- The connection panel on top of a robot's forearm, seen through a window in its plastic cover.
- Datum: the cable conduit's centre; x toward the rear, in mm.
- Threaded fittings, each with a nut below: conduit M32 (0, 0); air M14 (−87, ±12) and M12 (−67, 1); lamp M16 (−42, 8); button M12 (−67, 19).
- 15-pin D-sub at (−50, −17), along x: body opening 28.8 by 11.4, screws 33.3 apart.
- Cover's window: x from −100 to 25.5, y ±27, its corners rounded by 14 in front and 26 at the rear. The cover's M4 screws come down at (−101, ±28) and (11, ±29), with no access for nuts.
- Two legs carry the panel from below, by M3 screws at x = −25.5 and −14.5, y = ±30.
- Cover columns, 29.5 wide, stand at (30, ±32).
- The conduit swings and tugs as the arm moves.
- Needed: 3,000 a year.

Seven openings in a flat plate need no tool of their own if a laser cuts them, so I use 3 mm DC01 sheet, painted. The thickness is for the threads: the cover's screws can't have nuts, and 3 mm of steel gives M4 four turns and M3 six. It also keeps the panel stiff round the 32 mm conduit hole.

The holes are 0.3 mm over the fittings' threads. The D-sub's two screw holes are joined to its body opening by one slot.

The plate is larger than the window, so that no gap shows: it reaches 34 to 36 mm from the centre line where the window ends at 27, 7 mm beyond it in front and 2 behind. At the rear its corners step inward to pass the cover's columns. All outer corners are rounded by 2 mm.

CAD program (OpenSCAD, mm):

```openscad
// User panel.

$fn = 96;

CONDUIT_THREAD = 32;
PLATE_T = 3;
AIR_TUBES = [6, 6, 4];
AIR_THREAD = [[4, 12], [6, 14]];
DSUB_PITCH = 33.3;
DSUB_CUT = [28.8, 11.4];
PANEL_SCREWS = [[-101, 28], [11, 29]];
PANEL_AIR = [[-87, 12], [-87, -12], [-67, 1]];
LAMP_AT = [-42, 8];
BUTTON_AT = [-67, 19];
PANEL_DSUB = [-50, -17];
LAMP_THREAD = 16;
BUTTON_THREAD = 12;
LEG_X = -20;
LEG_TOP_HOLES = [for (x = [-5.5, 5.5]) [x, 30]];

COVER_SCREW_D = 4;
LEG_SCREW_D = 3;
THREAD_CLEARANCE = 0.3;
eps = 0.01;

// Each point and its mirror image across the centre line.
function both(points) = [for (p = points, side = [1, -1]) [p.x, side * p.y]];

function shifted(points, by) = [for (p = points) p + by];

// A polygon from its half on +y, its corners rounded by r.
module symmetric(points, r) {
    other_half = [for (i = [len(points) - 1 : -1 : 0]) [points[i].x, -points[i].y]];
    offset(r = r) offset(delta = -r)          // outer corners
        offset(r = -r) offset(delta = r)      // inner corners
            polygon(concat(points, other_half));
}

module discs(d, points) {
    for (p = points)
        translate(p) circle(d = d);
}

module dsub_cutout() {
    offset(r = 2)
        square(DSUB_CUT - [4, 4], center = true);
    hull()
        discs(3.2, [[-DSUB_PITCH / 2, 0], [DSUB_PITCH / 2, 0]]);
}

module user_panel_blank() {
    difference() {
        symmetric([[27.5, 15], [17, 22], [14.5, 31], [2, 36], [-107, 34]], r = 2);
        translate(PANEL_DSUB) dsub_cutout();
        for (i = [0 : len(AIR_TUBES) - 1])
            discs(lookup(AIR_TUBES[i], AIR_THREAD) + THREAD_CLEARANCE, [PANEL_AIR[i]]);
        discs(LAMP_THREAD + THREAD_CLEARANCE, [LAMP_AT]);
        discs(BUTTON_THREAD + THREAD_CLEARANCE, [BUTTON_AT]);
        discs(CONDUIT_THREAD + THREAD_CLEARANCE, [[0, 0]]);
    }
}

module panel_holes() {
    // cover screws
    discs(COVER_SCREW_D, both(PANEL_SCREWS));
    // leg screws
    discs(LEG_SCREW_D, both(shifted(LEG_TOP_HOLES, [LEG_X, 0])));
}

module panel() {
    difference() {
        linear_extrude(PLATE_T) user_panel_blank();
        translate([0, 0, -eps])
            linear_extrude(PLATE_T + 2 * eps) panel_holes();
    }
}

panel();
```
